Three inductive switches on the floor of a linear module tell its drive where the carriage is, and this part is what they detect. They lie at different places along the travel, at 0 and ±10.5 mm from the centre line, each 8 mm wide, sense upward and see steel at up to 2.5 mm. The carriage's flat aluminium underside passes 4.6 mm above them and has two M3 threads 20 mm apart across the travel, 6 mm deep. After a limit switch trips, the carriage may run on by up to 24 mm, and the switch must stay tripped all that way. The part moves at 1,000 mm/s in a sealed, greased space and carries no load. With two modules in each robot, 600 are needed a year.

An inductive switch sees steel best, so the flag is DC01 sheet, laser cut and zinc plated. A flat blank needs no tool at this number.

Thickness sets the sensing gap. At 3 mm the flag passes 1.6 mm above the switches, well inside their 2.5 mm range, while the bare carriage at 4.6 mm stays out of it.

It is 30 mm wide, because the outer switches reach 14.5 mm from the centre line. It is also 30 mm long in the direction of travel: the carriage can overrun a limit by 24 mm, and a flag shorter than that would release the switch while the axis is still out of bounds.

The two M3 screws lie over the outer switches' tracks, so they are countersunk flush and can't touch the switches. Corners have a 2 mm radius.

The model, in build123d:

```python
"""Switch flag, x along the travel, about the middle of the face that seats on the carriage.

Drawn upside down: the countersunk face, on top here, looks down at the switches when the flag is fitted.
"""

from build123d import *

CLEARANCE = {3: 3.4, 4: 4.5, 5: 5.5, 6: 6.6}
SUNK_HEAD = {3: (6.72, 2), 5: (11.2, 3), 6: (13.44, 4)}  # ISO 10642: head, key
FLAG_L = 30
FLAG_W = 30
FLAG_T = 3
FLAG_R = 2
FLAG_SCREW_Y = 10
DOWN = (Align.CENTER, Align.CENTER, Align.MAX)


def pair(x, y):
    return [(x, -y), (x, y)]


def on_z(z, spots, way=1):
    """Places (x, y) on a face at z that looks up, or down."""
    return [Location((x, y, z), (0 if way > 0 else 180, 0, 0)) for x, y in spots]


FLAG_HOLES = pair(0, FLAG_SCREW_Y)


def hole(places, d, depth):
    with Locations(*places):
        Cylinder(d / 2, depth, align=DOWN, mode=Mode.SUBTRACT)


def flared(places, d, by):
    with Locations(*places):
        Cone(d / 2, d / 2 + by, by, align=DOWN, mode=Mode.SUBTRACT)


def countersunk(places, d, depth):
    hole(places, CLEARANCE[d], depth)
    flared(places, CLEARANCE[d], (SUNK_HEAD[d][0] - CLEARANCE[d]) / 2)


with BuildPart() as flag:
    with BuildSketch():
        RectangleRounded(FLAG_L, FLAG_W, FLAG_R)
    extrude(amount=FLAG_T)
    countersunk(on_z(FLAG_T, FLAG_HOLES), 3, FLAG_T)

result = flag.part
```
